- Job: close the end of a tiny whistle's air column and slide to change its pitch while it sounds.
- Tube: brass, bore 4 H7. Measured from the inner end of the windway plug, the piston's sounding face works between 6.5 and 22.5 mm.
- A rod guide closes the tube 27.5 mm from that same plug, save for a 0.7 mm vent that lets the air behind the piston in and out, and the piston must not touch it.
- Rod: 1.0 mm brass wire on the tube's axis, on the side away from the plug. The guide takes its side push.
- Air: about 650 Pa, with some 11 cm³/s flowing through the whistle. Leakage past the piston should be negligible.
- The push is about 0.1 N, so it must slide very easily, without a soft seal that could stick.
- 120 a year, for indoor use.

With only 0.1 N to move it, the piston seals by a close fit alone. I turn it from free-cutting brass to 3.97 mm, 0.03 mm under the bore.

At 4 mm long, the ring gap of 0.015 mm passes about 0.03 cm³/s at 650 Pa, which is nothing beside 11. The length also suits the tube: at the lowest note there are 5.0 mm between sounding face and guide, so 1.0 mm stays free.

The rod's hole is 1.05 mm, a soldering fit on the wire, and 2.5 mm deep. It stops more than 1 mm short of the sounding face, which stays flat and closed. Both ends have a 0.15 mm lead so that no edge catches in the bore.

The part in FreeCAD (millimetres):

```python
"""Piston. Its sounding face lies at z = 0, not at the plug from which the brief measures; the rod enters from the top."""

import FreeCAD as App
import Part
from FreeCAD import Vector

SOLDER = 0.05
WHISTLE_BORE = 4
PISTON_L = 4
PISTON = (0, (WHISTLE_BORE - 0.03, PISTON_L))


def drilled(body, diameter, depth, at, way):
    """Takes out a hole that starts at a point and ends in the drill's cone."""
    hole = Part.makeCylinder(diameter / 2, depth, at, way)
    tip = Part.makeCone(diameter / 2, 0, diameter * 0.3, at + way * depth, way)
    return body.cut(hole.fuse(tip))


def turned(sizes, lead=0.15):
    """A turned piece, with a lead-in at both ends."""
    start, (diameter, end) = sizes
    body = Part.makeCylinder(diameter / 2, end - start, Vector(0, 0, start))
    rims = [e for e in body.Edges if isinstance(e.Curve, Part.Circle)]
    return body.makeChamfer(lead, rims)


ROD_SEAT = 2.5
PISTON_WIRE = 1

piston = turned(PISTON)
piston = drilled(piston, PISTON_WIRE + SOLDER, ROD_SEAT, Vector(0, 0, PISTON_L), Vector(0, 0, -1))

result = piston.removeSplitter()
Part.show(result)
```
